A robot's upper arm has an opening over its shoulder joint, and this piece closes it. Students will bump it against furniture. The workshop takes it off to reach the cable.

Take the joint's axis as zero height and the opening's flat rim as zero depth. The rim is about 96 mm wide and round at its lower end, concentric with the axis. The outside must carry on the arm's rounded skin. That skin stands 15.5 mm above the rim up to a height of 94 mm, then curves down and meets the rim at about 118 mm.

The arm has M2 threads in the rim plane at (±25, −33) and (±41, 69), given as width and height, with at least 4 mm of usable thread. Inside, a tied cable stands up to 11 mm above the rim.

150 a year, painted to match the arm.

The outside is given by the arm's skin, so my choices are the wall, the screws and the process. A double-curved cover at 150 a year does not earn a mould. I print it in PA12 powder, which is tough enough for knocks and takes paint.

The wall is 2.2 mm. That leaves 15.5 − 2.2 = 13.3 mm inside, which clears the 11 mm cable.

The screw heads should not catch on sleeves or chip paint, so each of the four sits at the bottom of a 4.6 mm well. The well stands inside a 7.6 mm post that reaches down to the rim. Its foot is 2 mm thick, so an M2 × 6 screw puts 4 mm into the arm's thread. The post carries the clamping force straight to the rim, and the thin skin is not bent by it.

CAD program (build123d, mm):

```python
"""Upper arm lower lid. z is the height over the joint's axis; the rim lies at y = -45.5, and the outside looks toward -y."""

import math
from bisect import bisect
from dataclasses import dataclass
from functools import cache
from typing import NamedTuple
from build123d import *

UPPER_ARM = 210
ELBOW_OFFSET = -6  # the forearm's axis lies this far beside the base's turning axis
CLEAR = {2: 2.4, 2.5: 2.9, 3: 3.4, 4: 4.5, 5: 5.5, 6: 6.6, 8: 9}
GEAR_FLANGE_T = 2
COIL_GAP, MAGNET_OVER = 0.8, 2
STAR_T = 1.5
STAR_GAP = 1.7
FRICTION_T = 0.5
PLATE_SPIGOT = 1.5
WAVE_WASHER_T = 0.5
ROD_D = 2
ROD_OUT = 1.65
ROD_GAP = 0.65
SHAFT_TAIL = 9
TUBE_WALL = 1


@dataclass(frozen=True)
class Module:
    """One size of joint module."""

    name: str
    size: int  # of the strain wave set
    rated: float
    peak: float
    spline_w: float
    spline_pcd: float
    spline_screws: tuple  # count, thread, length
    cup_l: float
    boss_d: float
    boss_t: float
    boss_bore: float
    boss_pcd: float
    boss_screws: tuple
    stator_d: float  # the circular spline has the same diameter
    stator_bore: float
    stack: float
    coil_h: float
    rim: float
    air_gap: float
    rotor_bore: float
    slots: int
    poles: int
    torque: float
    bearing_w: float
    race_d: float
    web: float
    pilot_d: float
    out_pcd: float
    out_count: int
    seat: float  # where the flange lies on the shell
    case_screws: tuple
    wall: float
    tube_d: float
    clutch: tuple  # the brake star's wave spring: strip, and N as fitted
    grams: tuple  # outer ring, inner ring, circular spline, flexspline, wave generator, stator, rotor

    body_d = property(lambda m: m.stator_d + 12)
    case_pcd = property(lambda m: m.body_d + 7)
    flange_d = property(lambda m: m.body_d + 14)
    spigot_d = property(lambda m: m.body_d - 2)
    rear_bore = property(lambda m: m.stator_d + 2)
    rear_pcd = property(lambda m: m.stator_d + 7)
    pitch_d = property(lambda m: m.size * 2.54)
    collar_d = property(lambda m: math.ceil(m.boss_pcd + 2.2 * m.boss_screws[1]))
    gear_case_d = property(lambda m: m.stator_d + 5)
    shaft_bore = property(lambda m: m.tube_d + 0.5)
    bush_d = property(lambda m: m.tube_d + 1)
    cable_bore = property(lambda m: m.tube_d - 2 * TUBE_WALL)
    brake_r = property(lambda m: m.stator_d / 2 + ROD_OUT)
    brake_spot = property(lambda m: (0, -m.brake_r))
    star_d = property(lambda m: 2 * (m.brake_r - ROD_GAP) - ROD_D)
    spline_z = property(lambda m: m.web + m.cup_l)
    web_z = property(lambda m: m.wall_z - 0.5 - m.spline_screws[2])
    front_z = property(lambda m: m.bearing_w + GEAR_FLANGE_T)
    wall_z = property(lambda m: m.spline_z + m.spline_w)
    motor_z = property(lambda m: m.wall_z + m.wall)
    shoulder_z = property(lambda m: m.motor_z + WAVE_WASHER_T)
    stack_z = property(lambda m: m.motor_z + COIL_GAP + m.coil_h)
    stack_end = property(lambda m: m.stack_z + m.stack)
    rotor_end = property(lambda m: m.stack_end + MAGNET_OVER)
    star_z = property(lambda m: m.stack_end + m.coil_h + COIL_GAP)
    clip_z = property(lambda m: m.star_z + STAR_T + FRICTION_T)
    plate_z = property(lambda m: m.star_z + STAR_T + STAR_GAP)
    end_z = property(lambda m: m.plate_z + PLATE_SPIGOT)
    shaft_end = property(lambda m: m.plate_z + SHAFT_TAIL)


LARGE = Module("Large", size=17, rated=24, peak=54, spline_w=6.5, spline_pcd=54, spline_screws=(12, 3, 12), cup_l=21.4,
               boss_d=27.2, boss_t=3.6, boss_bore=11, boss_pcd=19, boss_screws=(6, 5, 12),
               stator_d=60, stator_bore=43, stack=10, coil_h=4.5, rim=1.8, air_gap=0.6, rotor_bore=33, slots=18, poles=20, torque=0.5,
               bearing_w=13, race_d=66, web=4, pilot_d=46, out_pcd=56, out_count=16, seat=23, case_screws=(12, 3, 25), wall=6, tube_d=10,
               clutch=(0.5, 115), grams=(195, 175, 75, 30, 40, 140, 54))
MEDIUM = Module("Medium", size=14, rated=10, peak=36, spline_w=6, spline_pcd=44, spline_screws=(8, 3, 12), cup_l=18.5,
                boss_d=23, boss_t=3, boss_bore=11, boss_pcd=17, boss_screws=(6, 4, 12),
                stator_d=50, stator_bore=35, stack=8, coil_h=4, rim=1.6, air_gap=0.6, rotor_bore=26, slots=18, poles=20, torque=0.25,
                bearing_w=12, race_d=56, web=3.5, pilot_d=38, out_pcd=47, out_count=10, seat=18, case_screws=(8, 3, 20), wall=6, tube_d=8,
                clutch=(0.4, 60), grams=(155, 115, 48, 18, 24, 82, 34))
LID_WALL = 2.2
DRAFT = 1.5
JOINT_GAP = 0.5
PITCH_FACE = 18
FLOOR_T = 4.5
LID_FOOT = 2
LID_WELL = 4.6
LID_POST = 7.6
J2_FACE = -PITCH_FACE - LARGE.seat
J3_FACE = ELBOW_OFFSET + PITCH_FACE + MEDIUM.seat
ROUND = 0.552  # fullness of a circle
UPPER_ROWS = ((0, 48, -61, -42, -21, 0.75, 0.6), (12, 48, -61, -42, -21, 0.75, 0.6), (54, 48, -61, -43, -20, 0.75, ROUND),
              (80, 47, -61, -43, -12, 0.75, ROUND), (94, 45, -61, -38, 2, 0.72, ROUND), (104, 44, -59, -22, 24, 0.68, 0.6),
              (113, 44, -53, 8, 42, 0.66, 0.7), (123, 43, -36, 24, 48, 0.62, 0.72), (135, 42, -4, 30, 49, ROUND, 0.74),
              (150, 42, 12, 31, 49, ROUND, 0.75), (166, 42, 15, 31, 49, ROUND, 0.75), (198, 43, 15, 31, 49, 0.6, 0.75),
              (UPPER_ARM, 43, 15, 31, 49, 0.6, 0.75))


class Cup(NamedTuple):
    """The end of a link that covers a pitch module's bearing and is screwed to its output. side: where its lid is, along y."""

    module: Module
    z: float
    floor: float
    side: int
    r: float
    lid_span: tuple
    lid_screws: tuple  # x, z; the last two go into lugs, the others into the floor

    rim = property(lambda c: c.floor + c.side * FLOOR_T)
    depth = property(lambda c: c.module.seat - 2 * JOINT_GAP)
    mouth = property(lambda c: c.floor - c.side * c.depth)


J2_CUP = Cup(LARGE, 0, J2_FACE, -1, 47, (-56, 130), ((-25, -33), (25, -33), (-41, 69), (41, 69)))
J3_CUP = Cup(MEDIUM, UPPER_ARM, J3_FACE, 1, 42, (98, 261), ((-22, 238), (22, 238), (-35, 146), (35, 146)))
UP = (Align.CENTER, Align.CENTER, Align.MIN)


def flank(y, side, z=0):
    """A face that looks along y; its y runs along z."""
    return Plane((0, y, z), (-side, 0, 0), (0, side, 0))


def boss(d, z0, z1, on=Plane.XY, spots=((0, 0),), mode=Mode.ADD):
    """Cylinders between two heights over a plane, in the part that is being built."""
    with Locations(*[on.location * Pos(x, y, min(z0, z1)) for x, y in spots]):
        Cylinder(d / 2, abs(z1 - z0), align=UP, mode=mode)


def bore(d, z0, z1, on=Plane.XY, spots=((0, 0),)):
    boss(d, z0, z1, on, spots, Mode.SUBTRACT)


def row_at(rows, z):
    """A link's section at z, on curves that pass through its rows and never overshoot them."""
    z = min(max(z, rows[0][0]), rows[-1][0])
    k = min(bisect([row[0] for row in rows], z), len(rows) - 1) - 1
    h = rows[k + 1][0] - rows[k][0]
    t = (z - rows[k][0]) / h

    def rate(j, i):
        return (rows[j + 1][i] - rows[j][i]) / (rows[j + 1][0] - rows[j][0]) if 0 <= j < len(rows) - 1 else 0

    def slope(j, i):
        p, q = rate(j - 1, i), rate(j, i)
        return 2 * p * q / (p + q) if p * q > 0 else 0

    return [(1 - t) ** 2 * ((1 + 2 * t) * rows[k][i] + t * h * slope(k, i)) + t * t * ((3 - 2 * t) * rows[k + 1][i] + (t - 1) * h * slope(k + 1, i))
            for i in range(1, 7)]


def half_section(rows, z, wall, side):
    """The two curves of one side of a link's section, a wall's thickness under its skin."""
    _, _, mid, _, k0, k1 = row_at(rows, z)
    near = [(row_at(rows, z + wall * math.sin(a)), wall * math.cos(a)) for a in map(math.radians, range(-80, 81, 5))]
    x = side * min(row[0] - inset for row, inset in near)
    y0, y1 = max(row[1] + inset for row, inset in near), min(row[3] - inset for row, inset in near)
    return [Edge.make_bezier((0, y0, z), (k0 * x, y0, z), (x, mid + k0 * (y0 - mid), z), (x, mid, z)),
            Edge.make_bezier((x, mid, z), (x, mid + k1 * (y1 - mid), z), (k1 * x, y1, z), (0, y1, z))]


@cache
def limb(rows, wall=0, ends=(0,)):
    """A link's skin, or the room a wall under it: a loft through its rows, rounded about a pitch axis at the given ends."""
    z0, z1, steps = rows[0][0], rows[-1][0], 4 * len(rows)
    heights = [z0 + (z1 - z0) * k / steps for k in range(steps + 1)]
    with BuildPart() as link:
        loft([Face(Wire(half_section(rows, z, wall, 1) + half_section(rows, z, wall, -1))) for z in heights])
        for end in ends:
            back, front = half_section(rows, rows[end][0], wall, -1 if end else 1)
            revolve(Face(Wire([back, front, Edge.make_line(front @ 1, back @ 0)])), Axis((0, 0, rows[end][0]), (0, 1, 0)), 180)
    return link.part


def drafted(outline, half_width, draft):
    """A block about the plane x = 0; with draft it narrows to both sides."""
    with BuildPart() as block:
        extrude(outline, half_width, taper=draft)
        mirror(about=Plane.YZ)
    return block.part


def lid(rows, ends, window, face, spots):
    """The part of a link's skin that lies in a window, with a well down to the rim for each screw."""
    with BuildPart() as room:
        add(limb(rows, LID_WALL, ends))
        bore(LID_POST, -2, 40, face, spots)
    with BuildPart() as cover:
        add(limb(rows, 0, ends))
        add(window, mode=Mode.INTERSECT)
        add(room.part, mode=Mode.SUBTRACT)
        bore(LID_WELL, LID_FOOT, 40, face, spots)
        bore(CLEAR[2], -2, LID_FOOT, face, spots)
    return cover.part


@cache
def cup_window(cup, stock=0):
    """What a link's side lid takes of its skin. Stock is for casting the arm; for the lid it is 0, and so is the draft."""
    z0, z1 = cup.lid_span
    with BuildSketch(Plane.YZ) as outline:
        with Locations((cup.rim + cup.side * (stock + 14), (z0 + z1) / 2)):
            Rectangle(28, z1 - z0)
    return drafted(outline.sketch, cup.r + 8, DRAFT if stock else 0)


UPPER_LINK = (UPPER_ROWS, (0, -1), (J2_CUP, J3_CUP))


@cache
def make_link_lid(link, cup):
    return lid(link[0], link[1], cup_window(cup), flank(cup.rim, cup.side), cup.lid_screws)


result = make_link_lid(UPPER_LINK, J2_CUP)
```
